A coil spring presses a robot's drive wheel onto the floor. A set screw from above loads the spring, and this piece passes the screw's force to the spring's top end.

Requirements:
- Spring: 40 mm outside, 30 mm inside, closed ends, upright. It must not slip sideways off the seat.
- Screw: M12, on the spring's axis, pushing down. It must not wander off centre while it is turned.
- Force: 780 N as set, up to 890 N as the wheel moves.
- At assembly the slack spring slides in under a fixed bracket with the seat already on it. Only 5 mm is free there between the spring's top end and the bracket.
- Indoors, bare to workshop dust and damp hands.
- 240 a year.

The 5 mm under the bracket decides the height: the rim above the spring is 4 mm thick and leaves 1 mm for sliding in. It is 40 mm across, so it covers the whole end coil.

Below it a 28 mm spigot reaches 15 mm into the 30 mm coil and keeps the two in line with 1 mm of play all round.

The screw's tip stands in a flat-bottomed hole, 12.5 mm across and 6 deep. That is deeper than the rim, so the tip bears 2 mm inside the spring's end. The spring pushes above the point that holds the seat, and so tends to pull it straight. There are still 13 mm of solid steel under the tip.

All of it is round, so it is turned from mild steel bar and zinc-plated. Edges carry 0.8 mm chamfers, which also help the spigot into the coil.

The part in build123d (millimetres):

```python
"""Spring seat. Its spigot stands in the spring, and the tip of the preload screw in its hole."""

from build123d import *

WHEEL_SPRING = {"wire": 5, "outer": 40, "active_coils": 7, "free_length": 117}
SPRING_PEG = (28, 15)
SEAT_T = 4
SEAT_SINK = 6
PRELOAD_SCREW = (12, 60)
GAP = 0.5
CUT = Mode.SUBTRACT


def polygon(points, plane=Plane.XY):
    return plane * Face(Wire.make_polygon(points))


def section(points, lead_in=0.0):
    """Half section of a round piece from (radius, height) corners, with its outside square corners chamfered."""
    corners = [Vector(*p) for p in points]
    turn = sum(a.cross(b).Z for a, b in zip(corners, corners[1:] + corners[:1]))
    broken = []
    for before, corner, after in zip(corners[-1:] + corners, corners, corners[1:] + corners[:1]):
        a, b = before - corner, after - corner
        if lead_in and corner.X > 0 and abs(a.dot(b)) < 1e-6 and b.cross(a).Z * turn > 0 and min(a.length, b.length) > 2.4 * lead_in:
            broken += [corner + a.normalized() * lead_in, corner + b.normalized() * lead_in]
        else:
            broken.append(corner)
    return polygon(broken, Plane.XZ)


def hole_tool(points):
    return Solid.revolve(section([(0, points[0][1]), *points, (0, points[-1][1])]), 360, Axis.Z)


def drilled(d, depth, above=0.0):
    return hole_tool([(d / 2, above), (d / 2, -depth)])


def holes(tool, places):
    add([place * tool for place in places], mode=CUT)


peg, rim = SPRING_PEG[0] / 2, WHEEL_SPRING["outer"] / 2
with BuildPart() as p:
    revolve(section([(0, -SPRING_PEG[1]), (peg, -SPRING_PEG[1]), (peg, 0), (rim, 0), (rim, SEAT_T), (0, SEAT_T)], 0.8), Axis.Z)
    holes(drilled(PRELOAD_SCREW[0] + GAP, SEAT_SINK), [Pos(0, 0, SEAT_T)])

result = p.part
```
